- Leads liquid from a rigid dip tube up to the port in a flask's side arm, and aims that tube.
- Datum: centre of the arm's mouth, at its rim. The arm leans 65° from upright; its bore is 30, parallel for the first 50.
- Top end: a soft TPE insert is moulded round it from 2 outside the rim to 3 inside, on the arm's axis. A 6.35 air tube runs through the insert with its axis 10 away, and at least 1.2 of insert must remain between the two.
- Lower end: takes 13 of a rigid tube, 6.35 outside and 152 long, which must hang plumb with its tip 205 to 215 lower than the datum.
- It must yield if the tip meets a wall on the way in.
- Gamma sterilised; 4 to 40 °C. 20,000 a year.

It has to be soft enough to yield and stiff enough to aim a tube. I cut it from 11 × 6 TPE tube, which bonds to the insert and leaves 1.3 beside the air tube. In bending it is 8.8 times as stiff as a 6.35 × 3.2 tube of the same TPE. The 6 bore stretches over the 6.35 dip tube and grips it.

The run is 40 straight, 65° at a radius of 45, and 14 straight. The bend angle equals the arm's lean, so the dip tube hangs plumb. The first straight ends 38 inside the rim; at 50, where the arm's bore ends, the tube still clears the wall by about 8. The last straight holds all 13 of the dip tube. That puts the tip 210 below the mouth.

The radius is four diameters, so the tube does not flatten when it is heat-set on a former.

The part in build123d (millimetres):

```python
"""Inner bend. z runs into the arm from the tube's top end, which is 2 outside the rim."""

from build123d import *

BEND_R = 5.5
BEND_BORE_R = 3
BEND_RUN = (40, [(0, 65, 45, 14)])


def centre_line(lead, bends):
    """A tube's centre line, which starts along z, and the place of its far end."""
    end = Pos(0, 0, lead)
    edges = [Edge.make_line((0, 0, 0), end.position)]
    for twist, angle, radius, straight in bends:
        bent = end * Rot(0, 0, twist) * Pos(radius, 0, 0) * Rot(0, angle, 0) * Pos(-radius, 0, 0)
        edges.append(Edge.make_tangent_arc(end.position, Plane(end).z_dir, bent.position))
        end = bent * Pos(0, 0, straight)
        if straight:
            edges.append(Edge.make_line(bent.position, end.position))
    return Wire(edges), end


run = BEND_RUN
outer = BEND_R
inner = BEND_BORE_R

with BuildPart() as piece:
    with BuildSketch():
        Circle(outer)
        Circle(inner, mode=Mode.SUBTRACT)
    sweep(path=centre_line(*run)[0])

result = piece.part
```
